The user of a spindle sander sets the table's tilt by a scale on its side, and needs a fixed mark to read it against.

- The scale is cut into a blackened steel plate that turns with the table. Its lines start at 114 mm from the tilt axis and stand 5 degrees apart.
- A fixed stud comes through the plate, 95 mm straight below the tilt axis. Its flat end is 9 mm across, has an M4 thread in the middle, and stands 1 mm proud of the plate.
- The mark must be adjustable: the table is squared to the spindle first, and the mark is then set to zero.
- It should be readable to about half a degree, and must not cover the lines or rub on the plate.
- Wood dust, and now and then a sleeve brushing past; no other load.
- 1,500 a year.

The lines begin 114 − 95 = 19 mm below the stud's centre, so the pointer is exactly that long: its tip meets their inner ends and hides none of them. At that radius one degree is π × 114 / 180 = 2 mm. A tip 0.8 mm wide therefore covers 0.4 degrees.

It is a flat drop shape, 11 mm wide round the screw, which gives a pan head of 8 mm a full seat. The single 4.5 mm hole is also the adjustment: with the screw slack, the pointer swings about it until the tip stands at zero.

Being flat, it lies on the stud's end and stays 1 mm off the moving plate, close enough to read without much parallax. Sheet of 1 mm is enough where there is no load. I leave the aluminium bare, because it shows up against the black plate and doesn't rust. Laser cutting gives the fine tip, and tumbling takes off the burrs.

The model, in CadQuery:

```python
"""Pointer. The origin is the middle of the stud's end, 95 mm below the tilt axis; x points away from the plate, z up."""

import cadquery as cq

CLEAR = {4: 4.5, 5: 5.5, 6: 6.6, 8: 9, 10: 11}  # screw: clearance hole
STUD_R = 95
SCALE_R = 114
POINTER_T = 1


def both_halves(points):
    """A symmetric outline from its right half, given from the tip upward."""
    return points + [(-u, v) for u, v in points[::-1] if u]


pointer = (
    cq.Workplane("YZ")
    .polyline(both_halves([(0.4, STUD_R - SCALE_R), (5.5, -3), (5.5, 5.5)]))
    .close()
    .extrude(POINTER_T)
    .edges("|X and (not <Z)")
    .fillet(5)
    .faces(">X")
    .workplane(origin=(0, 0, 0))
    .hole(CLEAR[4])
)

result = pointer
```
